The backpack of a powered leg brace is an open metal tray with batteries and circuit boards in it. It needs a cover that keeps hands, dust and wiping cloths out.

- The tray's rim measures 180 × 412 mm outside. Its walls stop 3 mm short of each outside corner. Nothing inside stands above it.
- M4 nuts sit in both long sides, 6 mm below the rim, at 12, 76, 247 and 390 mm from the lower end.
- From 13.5 mm below the rim, sealing blocks stand 2 mm out of the long sides, so the cover must end above them.
- It lies over lithium-ion packs, so the material must be flame retardant to V0.
- It is knocked against door frames and chairs, and comes off for service.
- 50 a year.

Fifty covers a year don't pay for an injection mould, but a simple forming tool is cheap. So this is one vacuum-formed shell in ABS V0, with a wall of 2.2 mm.

Forming asks for draft and open corners. The sides lean by 3 degrees and their corners are rounded by 6 mm. At the rim the cover has 0.8 mm of play a side, or 1.6 mm over its length. Formed ABS varies by about 0.2%, which is 0.8 mm over 412 mm, and when it gets 20 degrees colder it shrinks about 0.55 mm more than the aluminium tray. Together that is 1.35 mm, and a play of 0.1 mm a side would take up only 0.2 mm of it. A tight cover rides up on its leaning sides, by 1.9 mm for each 0.1 mm a side, and its holes then miss the nuts. Near the lower corners the facets clear the rim by 1 mm. When the cover sits 0.8 mm to one side they come 0.7 mm closer, and still don't rest on it. The skirt reaches 13 mm over the rim, which covers the nuts and leaves 0.5 mm to the sealing blocks.

A flat lid of this size would drum and dent. The back is therefore built of flat facets that meet in shallow ridges and rise to about 45 mm above the rim. The ridges stiffen the thin wall, and the rise leaves air over boards and batteries. Eight 4.5 mm holes are drilled in the skirt after forming. At the nuts the skirt stands 1.1 mm off the tray, and screws pulled tight would bend it in and could crack it. They are turned only until their heads touch, and a nylon patch on the thread keeps them from working loose.

The part in CadQuery (millimetres):

```python
"""Pack cover. X points out of the tray, whose rim lies at X = 221; Y runs up from the tray's lower end at Y = -40, and Z across from its middle."""

from math import radians, tan
import cadquery as cq

TRAY_X = (164, 221)
TRAY_Y = (-40, 372)
TRAY_HALF = 90
PACK_SKIRT, PACK_SCREW_X, PACK_SCREWS, PACK_WALL = 208, 215, (-28, 36, 207, 350), 2.2
PACK_CROWN = [(227, 375), (266, 328), (264, 240), (246, 66), (226.5, -39.5), (224, -42)]
CLEAR = {2: 2.4, 3: 3.4, 4: 4.5, 5: 5.5, 6: 6.6, 8: 9}
X, Y, Z = cq.Vector(1, 0, 0), cq.Vector(0, 1, 0), cq.Vector(0, 0, 1)


def through(a, b, c):
    a, b, c = cq.Vector(*a), cq.Vector(*b), cq.Vector(*c)
    return a, (b - a).cross(c - a).normalized()


def pack_facets():
    """The cover's outer planes, each by a point and its outward normal."""
    (low, top), rim, draft = TRAY_Y, TRAY_X[1], tan(radians(3))
    edge = PACK_WALL + 0.8  # play at the rim, for what forming and cold take
    skirt = [(X * rim + way * (size + edge), (X * draft + way).normalized())
             for way, size in ((Y, top), (Y * -1, -low), (Z, TRAY_HALF), (Z * -1, TRAY_HALF))]
    half = [through((224, -40, 91), (242, 70, 72), (227, 170, 92)),
            through((227, 170, 92), (234, 280, 80), (224, 376, 91)),
            through((242, 70, 72), (268, 322, 26), (234, 280, 80))]
    whole = [through((*a, 0), (*a, 1), (*b, 0)) for a, b in zip(PACK_CROWN, PACK_CROWN[1:])]
    return skirt, whole + half + [(cq.Vector(p.x, p.y, -p.z), cq.Vector(n.x, n.y, -n.z)) for p, n in half]


def trim(body, planes, inset):
    """Cuts away all that lies outside the planes, each moved inwards by the inset."""
    for point, normal in planes:
        plane = cq.Plane(point - normal * inset, None, normal)
        body = body.cut(cq.Workplane(plane).rect(2000, 2000).extrude(1000))
    return body


def pack_body(inset, start):
    skirt, facets = pack_facets()
    body = cq.Workplane("XY", origin=(start, -80, -130)).box(300 - start, 500, 260, centered=False)
    body = trim(body, skirt, inset).edges("not(<X or >X)").fillet(6 - inset)
    return trim(body, facets, inset)


screws = (
    cq.Workplane("XY", origin=(0, 0, -110))
    .pushPoints([(PACK_SCREW_X, y) for y in PACK_SCREWS])
    .circle(CLEAR[4] / 2)
    .extrude(220)
)

result = pack_body(0, PACK_SKIRT).cut(pack_body(PACK_WALL, PACK_SKIRT - 1)).cut(screws)
```
